The tall mast of a robotic parcel locker runs on a floor rail, and this part guides its head. It is held under eight ceiling members, 60 mm wide and 500 mm apart, each with M8 threads 68 mm either side of the middle line. Taking their underside as zero, pairs of 30 mm rollers with axes 40.4 mm apart run between 36.5 and 50.5 mm below, on a plate whose top passes at 51.5 mm; a jammed tray pushes a pair sideways with about 350 N. The mast is run in from one end of the 3,690 mm long ceiling frame, and 150 machines are built a year.

Two rollers that face each other need one straight web between them, and the ceiling needs a flat foot, so the section is a T. One extrusion gives both over the full 3,620 mm; a welded T would have to be straightened.

The web is 10 mm thick, which leaves 0.2 mm at each roller. It ends 48 mm below the ceiling members: 3.5 mm clear of the rollers' plate, with about 10 mm of each roller's face in contact. The foot is 160 x 6 mm, wide enough for screws at ±68 mm.

A push of 350 N acts 36 mm below the foot. Spread over 80 mm of length, with half the moment to each side, it bends the foot at 6,300 / 480 = 13 MPa. That suits 6063, which extrudes easily. Nearly full length also guides the mast from the moment it enters. The rail is sawn, drilled in a jig and left bare.

CAD program (build123d, mm):

```python
"""Top rail. z = 0 is the floor; the underside of the ceiling members is at CEILING_Z."""

from build123d import *

CLEAR = {3: 3.4, 4: 4.5, 5: 5.5, 6: 6.6, 8: 9, 10: 11}  # ISO 273 medium clearance holes
COLUMN = 500
WALL_XS = [COLUMN * (k - 3.5) for k in range(8)]
CEILING_Z = 3555
RAIL_L = 3620
RAIL_FOOT = 160
RAIL_SCREW_Y, TOP_RAIL_T, TOP_RAIL_WEB, TOP_RAIL_Z = 68, 6, 10, 3507
X, Y, Z = Vector(1, 0, 0), Vector(0, 1, 0), Vector(0, 0, 1)
STANDING = (Align.CENTER, Align.CENTER, Align.MIN)
CUT = Mode.SUBTRACT


def toward(point, way):
    """The place at a point whose z axis runs along way."""
    way = Vector(way).normalized()
    return Location(Plane(origin=point, x_dir=Y if abs(way.X) > 0.9 else X, z_dir=way))


def both(half):
    return -half, half


def bosses(way, points, d, length, mode=Mode.ADD):
    with Locations(*[toward(p, way) for p in points]):
        Cylinder(d / 2, length, align=STANDING, mode=mode)


def holes(way, points, d, depth):
    bosses(way, points, d, depth, CUT)


def mirrored(half):
    """A symmetric outline from its right half."""
    return [*half, *[(-u, v) for u, v in reversed(half) if u]]


def outline(points, *voids, radius=0):
    with BuildSketch() as section:
        Polygon(*points, align=None)
        for void in voids:
            Polygon(*void, align=None, mode=CUT)
        if radius:
            fillet(section.vertices(), radius)
    return section.sketch


def top_rail_section():
    neck = CEILING_Z - TOP_RAIL_T
    return outline(mirrored([(TOP_RAIL_WEB / 2, TOP_RAIL_Z), (TOP_RAIL_WEB / 2, neck), (RAIL_FOOT / 2, neck), (RAIL_FOOT / 2, CEILING_Z)]), radius=1)


with BuildPart() as part:
    extrude(Plane.YZ * top_rail_section(), RAIL_L / 2, both=True)
    holes(-Z, [(x, y, CEILING_Z) for x in WALL_XS for y in both(RAIL_SCREW_Y)], CLEAR[8], TOP_RAIL_T)

result = part.part
```
